This part closes the front of a four-pole contactor, 125 A at 400 V, over its contacts. Datum: middle of the housing's deck; x crosses the poles, z points to the front.

- Poles at x = ±14 and ±42. In each, a moving tower of 22 x 12 mm rises to z = 32.04, and arc chutes, 23.6 x 20 x 33 mm high, stand at y = ±26. Contact screws on 9 mm washers stand 3.2 mm high at y = ±40.5.
- Keep arc and gas from the other poles and the front; release gas along y. Bare terminals, 18 mm wide, end at y = ±70.
- The deck measures 124.9 x 96.9 mm, with 5.4 mm corners. It has grooves 2.4 wide, 2.2 deep and 91 mm long at x = 0 and ±28, and 7.8 mm sockets at (±57, ±43), two of them 2.7 mm deep over M4 threads. In the other two, screw heads lie 2.8 mm down.
- Stems of 5 x 8 mm pass out at x = ±14.
- Carry an auxiliary switch by M3 screws at (14, ±10), z = 54.5, and a guard by M3 screws at (±57, ±14), z = 42.
- Air at 56 °C; 4,000 a year.

Arcs burn inside this cover, so it is compression moulded in BMC, a glass-filled polyester that chars but doesn't melt. Threads cut in it would crumble, so six brass M3 inserts are moulded in.

Each pole has its own chamber, 33 mm high, which clears the tower by about 1 mm. The arc chutes are 33 mm high too, so in pockets of that height they would have no play, and one that came out tall would hold the cover off the deck. Their pockets are therefore 0.5 mm deeper, 33.5 mm, which leaves 2.5 mm of roof over them. The walls between chambers are at least 3.4 mm thick. Under each wall a 2 mm tongue stands in the deck's groove, so gas finds no straight way through the joint.

Gas leaves by two slots at each end of a pole, 3.2 mm wide at the foot and 22 mm high. Barriers between the terminals rise 26 mm, above the slots, and reach y = ±72, past the terminals' ends. Gas from one pole therefore can't blow straight across to the next.

Flutes outside the two end walls bring them from about 8 to about 3 mm, near the other walls, so that the moulding cures evenly. Spigots of 7.6 mm round the screw holes locate the cover and lengthen the creepage path to the screws.

CAD program (build123d, mm):

```python
"""Arc cover. Drawn with the deck at z = 90; the result's origin lies 42 above the deck, level with the guard's inserts."""

import math
from build123d import *

DRAFT = 1
FINE_DRAFT = 0.5
CASE_W, CASE_H, CASE_R, CASE_T = 128, 100, 7, 3
DECK_TOP = 90
COVER_TOP = 126
COLUMN_X = 57
COLUMN_Y = 43
GUARD_BOSS_Y, GUARD_BOSS_D, GUARD_BOSS_H = 14, 9, 6
SPIGOT_D = 7.6
SPIGOT_H = 2.5
CHAMBER_L, TOWER_ROOM, FLUTE_W = 91, 26, 18
BAFFLE_W, BAFFLE_H, BAFFLE_L = 2, 2, 90  # each partition of the cover stands in a groove of the deck
VENT_W, VENT_H, VENT_PITCH = 3.2, 22, 10
POLE_PITCH = 28
POLE_XS = [(k - 1.5) * POLE_PITCH for k in range(4)]
PARTITION_XS = (-POLE_PITCH, 0, POLE_PITCH)
TOWER_W = 22
STEM_W = 5
STEM_L = 8
CHUTE_Y = 26
CHUTE_L = 20
CHUTE_PLAY = 0.5  # over each arc chute, so that a tall one doesn't hold the cover off the deck
ARC_W = 21
CHEEK_T = 1
BARRIER_T, BARRIER_L, BARRIER_H, BARRIER_Y = 4, 26, 26, 59  # between the terminals, higher than the vents
AUX_X = POLE_XS[2]
AUX_DECK = 21.5
AUX_DECK_T = 3
AUX_POST_Y = 10
AUX_POST_D = 9
AUX_POSTS = [(0, -AUX_POST_Y), (0, AUX_POST_Y)]
INSERTS = {3: (4.5, 8, 6.5), 4: (5.5, 9, 7.8)}  # moulded into the thermosets: across, long, thread
CUT = Mode.SUBTRACT
SIDES = (-1, 1)


def level(z):
    return Plane.XY.offset(z)


def corners(x, y):
    return [(i * x, j * y) for i in SIDES for j in SIDES]


def row(count, pitch, middle=0):
    return [middle + (k - (count - 1) / 2) * pitch for k in range(count)]


def lean(height, draft=DRAFT):
    """What a drafted size loses, both sides together."""
    return 2 * height * math.tan(math.radians(draft))


def rects(plane, w, h, spots=((0, 0),), r=0):
    with BuildSketch(plane) as sketch:
        with Locations(*spots):
            RectangleRounded(w, h, r) if r else Rectangle(w, h)
    return sketch.sketch


def discs(plane, d, spots=((0, 0),)):
    with BuildSketch(plane) as sketch:
        with Locations(*spots):
            Circle(d / 2)
    return sketch.sketch


def drafted(sketch, amount, draft, both=False, mode=Mode.ADD):
    """An extrusion that narrows away from its sketch, with true planes and cones for flanks."""
    solids = []
    for face in sketch.faces():
        plane = Plane(face)
        flat, rise = plane.to_local_coords(face), (0, 0, abs(amount))
        solid = plane.location * (Solid.extrude_taper(flat, rise, draft) if draft else Solid.extrude(flat, rise))
        solids += [solid, solid.mirror(plane)] if both else [solid if amount > 0 else solid.mirror(plane)]
    add(solids, mode=mode)


def case_plan(z, inset=0):
    """Base, housing and cover share one drafted outside."""
    less = lean(z) + 2 * inset
    return rects(level(z), CASE_W - less, CASE_H - less, r=CASE_R - less / 2)


def at_poles(y=0):
    return [(x, s * y) for x in POLE_XS for s in (SIDES if y else (1,))]


def datum(inserts):
    """The moulding's origin lies level with the faces of its first inserts, the guard's. Its tool takes the shrinkage from there, so that they come out flush."""
    return Pos(0, 0, inserts[0].position.Z)


def about_datum(part, inserts):
    with BuildPart() as piece:
        add(datum(inserts).inverse() * part)
    return piece.part


def insert_body(d):
    """Its waist holds it in the moulding; the knurl on its two bands is left out"""
    across, long, _ = INSERTS[d]
    with BuildPart() as body:
        extrude(discs(Plane.XY, across), -long)
        revolve(rects(Plane.XZ, 0.6, long / 4, [(across / 2, -long / 2)]), Axis.Z, mode=CUT)
    return body.part


def spread(place, spots, z=0):
    return [place * Pos(x, y, z) for x, y in spots]


COVER_INSERTS = spread(Pos(), corners(COLUMN_X, GUARD_BOSS_Y), COVER_TOP + GUARD_BOSS_H) + spread(Pos(AUX_X, 0), AUX_POSTS, COVER_TOP + AUX_DECK - AUX_DECK_T)

room, rim, top = COVER_TOP - CASE_T - DECK_TOP, level(DECK_TOP), level(COVER_TOP)
bosses, columns, posts = corners(COLUMN_X, GUARD_BOSS_Y), corners(COLUMN_X, COLUMN_Y), [(AUX_X, y) for _, y in AUX_POSTS]
with BuildPart() as cover:
    drafted(case_plan(DECK_TOP), COVER_TOP - DECK_TOP, DRAFT)
    flutes = [(s * CASE_W / 2, y) for s in SIDES for y in row(3, 2 * GUARD_BOSS_Y)]
    drafted(rects(top, 2 * CASE_R, FLUTE_W, flutes, r=3), -room, DRAFT, mode=CUT)  # keep the end walls even
    drafted(discs(top, GUARD_BOSS_D, bosses), GUARD_BOSS_H, DRAFT)
    drafted(rects(rim, BARRIER_T, BARRIER_L, [(x, s * BARRIER_Y) for x in PARTITION_XS for s in SIDES], r=1.2), BARRIER_H, DRAFT)
    drafted(rects(rim, ARC_W, CHAMBER_L, at_poles(), r=1.5), room, DRAFT, mode=CUT)  # a chamber for each pole
    drafted(rects(rim, TOWER_W + 2.6, TOWER_ROOM, at_poles(), r=1.2), room, DRAFT, mode=CUT)
    drafted(rects(rim, ARC_W + 2 * CHEEK_T + 1.4, CHUTE_L + 1.4, at_poles(CHUTE_Y)), room + CHUTE_PLAY, DRAFT, mode=CUT)
    vents = [(x + s * VENT_PITCH / 2, y) for x, y in at_poles(CASE_H / 2 - CASE_T) for s in SIDES]
    drafted(rects(rim, VENT_W, 8, vents), VENT_H, DRAFT, mode=CUT)
    drafted(rects(rim, BAFFLE_W, BAFFLE_L, [(x, 0) for x in PARTITION_XS], r=0.8), -BAFFLE_H, DRAFT)
    drafted(discs(rim, SPIGOT_D, columns), -SPIGOT_H, DRAFT)
    drafted(rects(top, STEM_W + 0.8, STEM_L + 0.8, at_poles()[1:3]), -CASE_T, DRAFT, mode=CUT)
    drafted(discs(top, AUX_POST_D, posts), AUX_DECK - AUX_DECK_T, DRAFT)
    add([place * insert_body(3) for place in COVER_INSERTS], mode=CUT)
    drafted(discs(top, 5.1, columns), DECK_TOP - SPIGOT_H - COVER_TOP, FINE_DRAFT, mode=CUT)

result = about_datum(cover.part, COVER_INSERTS)
```
